Motors leave the works with a bare keyed shaft and an open lip seal, and need a cover for transit that goes on and comes off by hand, 10,000 a year. From the shaft's end, the shaft is 19 mm across for 31 mm, then steps up to 20 mm; its key is 6 mm wide, stands out to 12 mm from the axis and runs from 3 to 28 mm. The seal, 30 mm across, lies flush in the motor's front face, 32 mm from the shaft's end.

It should grip without a fastener, so I mould it in LDPE, which stretches and doesn't scratch a ground shaft. The inside tapers by 1 degree. At the mouth it is loose and starts easily; at the closed end it is 0.2 mm a side too small, a stretch of 2%, and grips over about the last 11 mm. The same taper frees it from the mould.

A ridge along one side makes room for the key, with at least 0.1 mm over it. The wall is 1.4 mm throughout.

A collar 32 mm across covers the seal. The cap is 31.7 mm deep, so the collar stops 0.3 mm short of the motor's face and the shaft's end takes the push. The mouth is opened to 20.6 mm for 1 mm of depth, to take the step in the shaft. Edges at the closed end and round the collar's root have 0.6 mm radii.

The part in CadQuery (millimetres):

```python
"""Shaft cap. Its mouth is at the origin, its ridge covers the key, and its taper stretches over the end of the shaft."""

from math import radians, tan
import cadquery as cq

shaft_d, shaft_out = 19, 35
cap_collar_d, cap_at, cap_wall, cap_draft, cap_ridge_w, cap_ridge_r = 32, -3.3, 1.4, 1, 8.8, 13.4
cap_edge_r = 0.6
cap_grip = 0.2  # a side, at the closed end
cap_mouth_d, cap_mouth_depth = 20.6, 1  # room for the shaft's shoulder
DOWN = cq.Plane(origin=(0, 0, 0), xDir=(1, 0, 0), normal=(0, 0, -1))


def slope(degrees):
    return tan(radians(degrees))


depth = shaft_out + cap_at
grip = shaft_d / 2 - cap_grip + depth * slope(cap_draft)
ridge = cap_ridge_r + depth * slope(cap_draft) / 2


def body(wall, length):
    ridge_l = ridge - cap_wall + wall + 0.1
    ridge_w = cap_ridge_w + 2 * (wall - cap_wall) + 0.6
    barrel = cq.Workplane(DOWN).circle(grip + wall).extrude(length, taper=cap_draft)
    key_cover = (
        cq.Workplane(DOWN)
        .moveTo(ridge_l / 2, 0)
        .rect(ridge_l, ridge_w)
        .extrude(length, taper=cap_draft / 2)
    )
    return barrel.union(key_cover)


cap = (
    cq.Workplane(DOWN)
    .circle(cap_collar_d / 2)
    .extrude(cap_wall)
    .union(body(cap_wall, depth + cap_wall))
    .cut(body(0, depth))
    .cut(cq.Workplane(DOWN).circle(cap_mouth_d / 2).extrude(cap_mouth_depth))
)
cap = cap.faces("<Z").edges().fillet(cap_edge_r)

# the corner between the collar and the body
inside = cap_collar_d / 2 - 1
cap = cap.edges(
    cq.selectors.BoxSelector(
        (-inside, -inside, -cap_wall - 0.1),
        (inside, inside, -cap_wall + 0.1),
        boundingbox=True,
    )
).fillet(cap_edge_r)

result = cap
```
